A tube furnace is split on the level of its tube's axis, and its lower half needs a shell. The shell holds a block of fibre insulation 240 mm wide, 120 mm deep and 940 mm long, with its heating coil, about 8 kg in all. Six posts carry the furnace, 135 mm either side of the axis, at mid-length and 420 mm to each side of it. They are cut to suit the shell and have M6 threads in their tops. The upper half, about as heavy, lies on this one and is held by the same screws. End plates are welded on later. Two thermocouples enter from below, 40 mm either side of mid-length, through weld nuts with 7.9 mm spigots. The outside reaches about 80 °C. Yearly need: 25.

A trough with outward flanges does three jobs: it holds the block, hangs on the posts and gives the upper half a seat. It is one sheet of 1.5 mm 304, laser cut and folded four times. Stainless needs no paint near the furnace and welds cleanly to ends and nuts.

Inside it is 240 mm wide, to fit the block. The flanges reach 146 mm from the axis, which puts the six 6.6 mm screw holes on flat metal clear of the bends. Their upper faces lie on the split.

With both halves, contents and sheet, each post takes about 50 N. The lever from wall to screw is 13.5 mm, so a 50 mm strip of flange sees 675 N mm, or about 36 MPa. Two 8 mm holes in the floor locate the weld nuts. The ends stay open, so the brake can fold the full length.

The model, in CadQuery:

```python
"""Lower case."""

import cadquery as cq

SHEET = 1.5
BEND_R = 1.5
BEARER_Y = 135
LINING_L = 860
LINING_W = 240
PLUG_T = 40
FURNACE_L, CASE_FLANGE, FURNACE_POSTS = LINING_L + 2 * PLUG_T, 146, (-420, 0, 420)
THERMOCOUPLE_X = (-40, 40)
CLEAR = {3: 3.4, 4: 4.5, 5: 5.5, 6: 6.6, 8: 9, 12: 13}
WELD_NUT_HOLE = 8


def bends(*corners):
    """Picks the lengthwise edges at the corners (|y|, z) of the section."""
    def at_corner(edge):
        c = edge.Center()
        return any(abs(abs(c.y) - y) < 0.01 and abs(c.z - z) < 0.01 for y, z in corners)
    return at_corner


def furnace_case():
    inner = LINING_W / 2
    side = inner + SHEET
    section = [
        (-CASE_FLANGE, -SHEET), (-side, -SHEET), (-side, -side),
        (side, -side), (side, -SHEET), (CASE_FLANGE, -SHEET),
        (CASE_FLANGE, 0), (inner, 0), (inner, -inner),
        (-inner, -inner), (-inner, 0), (-CASE_FLANGE, 0),
    ]
    return (
        cq.Workplane("YZ")
        .polyline(section).close()
        .extrude(FURNACE_L / 2, both=True)
        .edges("|X").filter(bends((side, -side), (inner, 0))).fillet(BEND_R + SHEET)
        .edges("|X").filter(bends((side, -SHEET), (inner, -inner))).fillet(BEND_R)
        .copyWorkplane(cq.Workplane("XY"))
        .pushPoints([(x, y) for x in FURNACE_POSTS for y in (-BEARER_Y, BEARER_Y)])
        .hole(CLEAR[6])
    )


case = (
    furnace_case()
    .copyWorkplane(cq.Workplane("XY"))
    .pushPoints([(x, 0) for x in THERMOCOUPLE_X])
    .hole(WELD_NUT_HOLE)
)

result = case
```
